Needed at 1,500 a year: the piece that closes the outlet end of a ball valve and carries gas, oxygen included, at 100 bar (150 in proof) to a regulator. From the valve's end face as datum, the valve has an M20x1 thread 11.5 mm deep and a recess 23 mm wide and 1.2 mm deep for a PTFE ring of 20.2 mm bore, and inside it a PTFE ball seat, 16.1 mm across, must be backed 5 mm below the face against 1 kN from the ball. On the other side the regulator's flank is 45.5 mm away, with a 1/2 NPT port that takes a tightened thread 15 mm deep, and the ball's bore is 8 mm.

Everything here is round apart from the spanner grip, so I turn it from 25 mm hexagon bar in 316L and electropolish it for oxygen. One piece avoids a further joint between valve and regulator.

The hexagon, 8.5 mm long, is also the shoulder: screwed home on the valve's face, it squeezes the PTFE ring into its recess by a fixed amount. A 20 mm pilot centres the ring. The nose is 9.5 mm long, with a 16.2 mm pocket that backs the seat at 5 mm and encloses it, because PTFE creeps.

Beyond the hexagon a 22 mm shank leads to the taper thread, and the overall reach is 60.5 mm from the face. Both threads end in reliefs. The one behind the M20 thread is 18.5 mm over an 8 mm bore, 218 mm². In proof, 15 MPa on 23 mm pulls with 6.2 kN, so it sees 29 MPa.

The part in CadQuery (millimetres):

```python
"""Outlet nipple."""

from math import cos, radians, tan
import cadquery as cq

VALVE_X = -93
NPT_HALF = (21.3, 1.814)  # 1/2 NPT; nipples and ports are cut 1 in 16 and drawn plain
NPT_HAND_TIGHT = 8.13
WRENCH_TURNS = 2.5  # past hand-tight, as drawn; half a turn more or less stands the valve upright
END_THREAD = (20, 1)
RELIEF = 2
EDGE = 0.5
PILOT_L = 1
PIPE_D, PIPE_THREAD_L, PIPE_RELIEF, PIPE_CHAMFER = 22, 19.5, 4, 1.8
VALVE_L = 30
END_AF = 25
END_HEX_L = 8.5
FLOW_D = 8
END_NOSE_L = 9.5
BALL_SEAT_X = (5.7, 10)
SEAT_POCKET_D = 16.2
END_X = VALVE_L / 2
BODY_D = 65
PORT_MOUTH_D = 26
PORT_CHAMFER = (PORT_MOUTH_D - NPT_HALF[0]) / 2  # the port's gauge plane lies at its foot


def root(thread):
    return round(thread[0] - 1.5 * thread[1], 1)


def revolved(*points):
    """A round feature about Z, from (diameter, height) points, closed along the axis."""
    points = [(0, points[0][1]), *points, (0, points[-1][1])]
    return (
        cq.Workplane("XZ")
        .polyline([(d / 2, z) for d, z in points])
        .close()
        .revolve(360, (0, 0), (0, 1))
    )


def hexagon(af, length):
    """A hexagon standing on the XY plane, with its corners chamfered at both ends."""
    face_d, h = af - EDGE, 0.1 * af * tan(radians(30))
    corners = revolved((face_d, 0), (face_d + 0.2 * af, h), (face_d + 0.2 * af, length - h), (face_d, length))
    return cq.Workplane("XY").polygon(6, af / cos(radians(30))).extrude(length).intersect(corners)


def pipe_end(shoulder, tip):
    """A plain nipple from the shoulder, ending in a male 1/2 NPT thread."""
    d, relief_d = NPT_HALF[0], root(NPT_HALF)
    back = [(d - 2 * PIPE_CHAMFER, 0), (d, PIPE_CHAMFER), (d, PIPE_THREAD_L - 0.8), (d - 1.6, PIPE_THREAD_L), (relief_d, PIPE_THREAD_L)]
    back += [(relief_d, PIPE_THREAD_L + PIPE_RELIEF - 0.8), (PIPE_D - 1.6, PIPE_THREAD_L + PIPE_RELIEF - 0.8), (PIPE_D, PIPE_THREAD_L + PIPE_RELIEF)]
    return revolved(*[(dia, tip - s) for dia, s in back], (PIPE_D, shoulder))


def valve_end(pocket_x):
    """The hexagon, and the nose that screws into the valve body and holds a seat."""
    d, relief_d = END_THREAD[0], root(END_THREAD)
    nose = revolved(
        (d - 1.4, -END_NOSE_L),
        (d, -END_NOSE_L + 0.7),
        (d, END_THREAD_Z),
        (relief_d, END_THREAD_Z),
        (relief_d, -PILOT_L),
        (d, -PILOT_L),
        (d, 0),
    )
    return (
        hexagon(END_AF, END_HEX_L)
        .union(nose)
        .faces("<Z")
        .workplane()
        .hole(SEAT_POCKET_D, END_NOSE_L + pocket_x - END_X)
    )


# How far the tip of a tightened pipe thread lies past its port's gauge plane.
MADE_UP = round(NPT_HAND_TIGHT + WRENCH_TURNS * NPT_HALF[1], 1)
PIPE_TIP_X = BODY_D / 2 - PORT_CHAMFER - MADE_UP
END_THREAD_Z, NIPPLE_L = -PILOT_L - RELIEF, -VALVE_X - END_X - PIPE_TIP_X

result = (
    valve_end(BALL_SEAT_X[1])
    .union(pipe_end(END_HEX_L, NIPPLE_L))
    .faces(">Z")
    .workplane()
    .hole(FLOW_D)
)
```
